Inside a robot's wrist, three spur gears in a row carry the tool's rotation from one shaft to a parallel one 57 mm away, at equal speed. The middle gear is an idler with 19 teeth of module 1.5, picked by tooth thickness to close the play. Design the gear for the two ends; both are alike.

Each sits on a hardened, ground shaft of 10.006 mm, with no flat or keyway. The gears run in a pocket 34 mm across at each shaft and 9 mm deep. At peak each end shaft carries 10.5 N m, in both directions, at up to about 280 rpm. Play shows at the torch tip, so keep the backlash of a mesh to 0.02 mm. Grease, changed at services. Two per robot makes 1,200 a year.

Equal speed over two equal steps of 28.5 mm means 19 teeth of module 1.5 again. The tips come to 31.5 mm, which clears the 34 mm pocket.

At peak the teeth carry 10.5 / 0.01425 = 740 N. A 7 mm face gives about 230 MPa at the root, easy for case-hardened 16MnCr5, and leaves 2 mm of the pocket's depth free.

The shaft is plain, so the gear holds by press fit. I grind the bore to 9.975 mm, which makes 0.031 mm of grip. That presses with about 270 MPa, and over the 6 mm between the bore's two 0.5 mm chamfers, at 0.12 friction, it holds some 31 N m, nearly three times the peak. It also has no play of its own, as a key would.

The blank is a plain turned disc, hobbed and hardened. Bore and flanks are then ground, so that the teeth run true to the shaft.

The model, in build123d:

```python
"""Wrist gear."""

import math
from collections import namedtuple
from build123d import *

DRAFT = 1.5
LEAD_IN = 0.5
PITCH = {3: 0.5, 4: 0.7, 5: 0.8, 6: 1, 8: 1.25, 10: 1.5, 12: 1.5, 16: 1.5}  # M12 and M16 fine: plugs and glands
CLEARANCE = {3: 3.4, 4: 4.5, 5: 5.5, 6: 6.6, 8: 9, 10: 11, 16: 18.5}
Bearing = namedtuple("Bearing", "bore outside width journal housing")  # seats k5 to m5, and M6 to N6
SMALL_BEARING = Bearing(10, 19, 5, 10.006, 18.99)  # 61800
Gear = namedtuple("Gear", "module teeth low high backlash shift", defaults=[0])
WRIST_GEAR = Gear(1.5, 19, 49, 56, 0.02)
AXES = {"X": Vector(1, 0, 0), "Y": Vector(0, 1, 0), "Z": Vector(0, 0, 1)}
CUT = Mode.SUBTRACT


def point(axis, at, level):
    u, v = at
    return Vector({"X": (level, u, v), "Y": (u, level, v), "Z": (u, v, level)}[axis])


def on(axis, at, level, way=1, turn=0):
    """A place whose z runs along the axis, or against it."""
    return Plane(point(axis, at, level), point(axis, polar(1, turn), 0), AXES[axis] * way).location


def polar(radius, angle, about=(0, 0)):
    return about[0] + radius * math.cos(math.radians(angle)), about[1] + radius * math.sin(math.radians(angle))


def heading(a, b):
    return math.degrees(math.atan2(b[1] - a[1], b[0] - a[0]))


def face(plan):
    """The sketch inside a plan."""
    with BuildSketch() as sketch:
        if len(plan) == 1:
            with Locations(plan[0][:2]):
                Circle(plan[0][2])
        else:
            pairs = list(zip(plan, plan[1:] + plan[:1]))
            outward = [heading(a, b) - math.degrees(math.acos((a[2] - b[2]) / math.dist(a[:2], b[:2]))) for a, b in pairs]
            with BuildLine():
                for k, (a, b) in enumerate(pairs):
                    sweep = (outward[k] - outward[k - 1]) % 360 - 360 * (a[2] < 0)
                    ThreePointArc(*[polar(a[2], outward[k - 1] + sweep * part, a) for part in (0, 0.5, 1)])
                    Line(polar(a[2], outward[k], a), polar(b[2], outward[k], b))
            make_face()
    return sketch.face()


def chamfered(profile):
    points = []
    for before, here, after in zip(profile[-1:] + profile, profile, profile[1:] + profile[:1]):
        points += [polar(here[2], heading(here, to), here) for to in (before, after)] if here[2:] else [here]
    return points


def sleeve(bore, outside, low, high, edge=LEAD_IN):
    return [(bore / 2, low, edge), (outside / 2, low, edge), (outside / 2, high, edge), (bore / 2, high, edge)]


def pad(axis, plan, start, end, draft=DRAFT, edge=0, mode=Mode.ADD):
    """A plan extruded from start to end, with draft, and a radius round its far edge."""
    place = on(axis, (0, 0), start, math.copysign(1, end - start))
    if Plane(place).y_dir.dot(point(axis, (0, 1), 0)) < 0:
        plan = [(u, -v, radius) for u, v, radius in reversed(plan)]
    with BuildPart() as block:
        extrude(face(plan), abs(end - start), dir=(0, 0, 1), taper=draft)
        if edge:
            fillet(block.faces().sort_by(Axis.Z)[-1].edges(), edge)
    add(place * block.part, mode=mode)


def turned(profile, place=Location(), mode=Mode.ADD):
    with BuildPart() as body:
        with BuildSketch(Plane.XZ):
            Polygon(*chamfered(profile), align=None)
        revolve(axis=Axis.Z)
    add(place * body.part, mode=mode)


DRILL_POINT = math.tan(math.radians(20))
TAP_RUNOUT, REAM_RUNOUT, REAM_STOCK, SUNK_HEAD = 2, 1, (0.2, 0.5), 2.24


def core_size(cut):
    """The drill that goes before a tap or a reamer."""
    return round(cut.size - (PITCH[cut.size] if cut.kind == "tap" else REAM_STOCK[cut.size > 13]), 1)


def hole_profile(cut):
    r, depth = cut.size / 2, abs(cut.mouth - cut.floor)
    if cut.kind == "seat":
        return [(0, 0), (r + LEAD_IN, 0), (r, -LEAD_IN), (r, -depth), (0, -depth)]
    if cut.kind == "recess":
        return [(0, 0), (r, 0), (r, -depth), (0, -depth)]
    if cut.kind == "sink":
        head, r = SUNK_HEAD * r, CLEARANCE[cut.size] / 2
        return [(0, 0), (head, 0), (r, r - head), (r, -depth), (0, -depth)]
    if cut.kind == "drill":
        return [(0, 0), (r, 0), (r, -depth), (0, -depth - r * DRILL_POINT)]
    core, end = core_size(cut) / 2, depth + (TAP_RUNOUT * PITCH[cut.size] if cut.kind == "tap" else REAM_RUNOUT)
    return [(0, 0), (r, 0), (r, -depth), (core, -depth), (core, -end), (0, -end - core * DRILL_POINT)]


def machine(cuts):
    tools = []
    for cut in cuts:
        with BuildPart() as tool:
            if cut.kind in ("mill", "undercut"):
                pad(cut.axis, cut.places, cut.mouth, cut.floor, draft=0)
                places = [Location()]
            elif cut.kind == "rim":
                pad(cut.axis, cut.places, cut.mouth, cut.floor, draft=0)
                pad(cut.axis, [cut.size], cut.mouth, cut.floor, draft=0, mode=CUT)
                places = [Location()]
            else:
                turned(hole_profile(cut))
                places = [on(cut.axis, at, cut.mouth, math.copysign(1, cut.mouth - cut.floor)) for at in cut.places]
        tools += [(cut.frame or Location()) * place * tool.part for place in places]
    if tools:
        add(tools, mode=CUT)


def tip(gear):
    return round(gear.module * (gear.teeth + 2 + 2 * gear.shift), 2)


def flank(module, teeth, backlash, shift=0):
    """One side of a 20 degree tooth gap that lies on +x, from the root outward."""
    pitch, pressure = module * teeth / 2, math.radians(20)
    base, root, top = pitch * math.cos(pressure), pitch - (1.25 - shift) * module, pitch + (1 + shift) * module
    half = (math.pi / 2 + backlash / 2 / module - 2 * shift * math.tan(pressure)) / teeth - math.tan(pressure) + pressure
    radii = [max(base, root) + (top - max(base, root)) * (k / 4) ** 1.5 for k in range(5)]
    curve = [polar(r, math.degrees(half + math.tan(a := math.acos(base / r)) - a)) for r in radii]
    return [polar(root, math.degrees(half))] * (root < base) + curve


def toothed(profile, gear):
    """A turned blank with its rim of teeth; one tooth stands on +x."""
    side, core = flank(gear.module, gear.teeth, gear.backlash, gear.shift), tip(gear) / 2 - 2.25 * gear.module - 0.3
    turned([(core, z) if r == tip(gear) / 2 else (r, z, *edge) for r, z, *edge in profile])
    gap = [(x, -y) for x, y in reversed(side)] + side
    edges = []
    for k in range(gear.teeth):
        points = [Vector(p).rotate(Axis.Z, 360 * (k + 0.5) / gear.teeth) for p in gap]
        edges += [Edge.make_three_point_arc(*three) for three in (points[:3], points[2:5], points[-5:-2], points[-3:])]
        edges += [Edge.make_line(*two) for two in [*zip(points[4:-5], points[5:-4]), (points[-1], points[0].rotate(Axis.Z, 360 / gear.teeth))]]
    extrude(Pos(0, 0, gear.low) * Face(Wire(edges), [Wire.make_circle(core - 0.3)]), gear.high - gear.low, dir=(0, 0, 1))


def wheel_profile(gear, bore):
    return sleeve(bore, tip(gear), gear.low, gear.high)


WRIST_GEAR_BORE = SMALL_BEARING.bore - 0.025
profile = wheel_profile(WRIST_GEAR, WRIST_GEAR_BORE)
gear = WRIST_GEAR
cuts = ()

with BuildPart() as shaft:
    toothed(profile, gear)
    machine(cuts)

result = shaft.part
```
